A flight controller of 45 g must be kept from the shaking of a quadcopter's rotors, which turn at 43 Hz and faster. This tray carries it on four soft mounts of 0.35 N/mm each. From the tray's centre, the mounts take M3 screws from above on a 72 mm square, and the controller, 44 mm across and 60 mm fore and aft, takes M3 screws from below on 34 x 38 mm. Cables rise in front and behind and leave 85 mm between them. The tray sits under a cover, in dry air. 100 are wanted each year.

Here mass helps. The tray weighs about 77 g in 2.5 mm stainless steel; with controller and screws that is 127 g on 1.4 N/mm, which bounces at √(1400/0.127)/2π = 17 Hz. At 43 Hz about 18% of the shake gets through. The same tray in aluminium would bounce at about 22 Hz and pass 34%.

I put the metal where it slows rocking and turning as well. The tray is 96 x 82 mm, and three windows empty the middle, which leaves a rim 8 mm wide at the sides and about 10 mm at the ends. Two 8 mm bars between the windows carry the controller's screws. The 82 mm lies fore and aft, between the cables.

The shape is flat with plain 3.4 mm holes, so one laser cut and tumbling finish it.

The part in build123d (millimetres):

```python
"""Controller tray."""

from build123d import *

CLEAR = {2: 2.4, 2.5: 2.9, 3: 3.4, 4: 4.5}
PLATE_T = 2.5
POWER_BOARD_PITCH = 72
CONTROLLER_PITCH = (34, 38)
CONTROLLER_TRAY = (96, 82)
TRAY_WINDOWS = [(0, 0, 26, 62), (30.5, 0, 19, 60), (-30.5, 0, 19, 60)]
WINDOW_R, CLINCH_NUT = 3.5, (4.2, 1.4, 6.3, 1.5)  # shank and body of a self-clinching nut M3: across, high


def grid(pitch_x, pitch_y, y=0, x=0):
    """Four places on a rectangle."""
    return [(x + i * pitch_x / 2, y + j * pitch_y / 2) for i in (-1, 1) for j in (-1, 1)]


POWER_HOLES = grid(POWER_BOARD_PITCH, POWER_BOARD_PITCH)


def flat_plate(shape, holes, windows, nuts=()):
    with BuildPart() as plate:
        extrude(shape, PLATE_T)
        with BuildSketch():
            with Locations(*holes):
                Circle(CLEAR[3] / 2)
            if nuts:
                with Locations(*nuts):
                    Circle(CLINCH_NUT[0] / 2)
            for x, y, width, length in windows:
                with Locations((x, y)):
                    RectangleRounded(width, length, WINDOW_R)
        extrude(amount=PLATE_T, mode=Mode.SUBTRACT)
    return plate.part


with BuildSketch() as shape:
    RectangleRounded(*CONTROLLER_TRAY, 5)

result = flat_plate(shape.sketch, POWER_HOLES + grid(*CONTROLLER_PITCH), TRAY_WINDOWS)
```
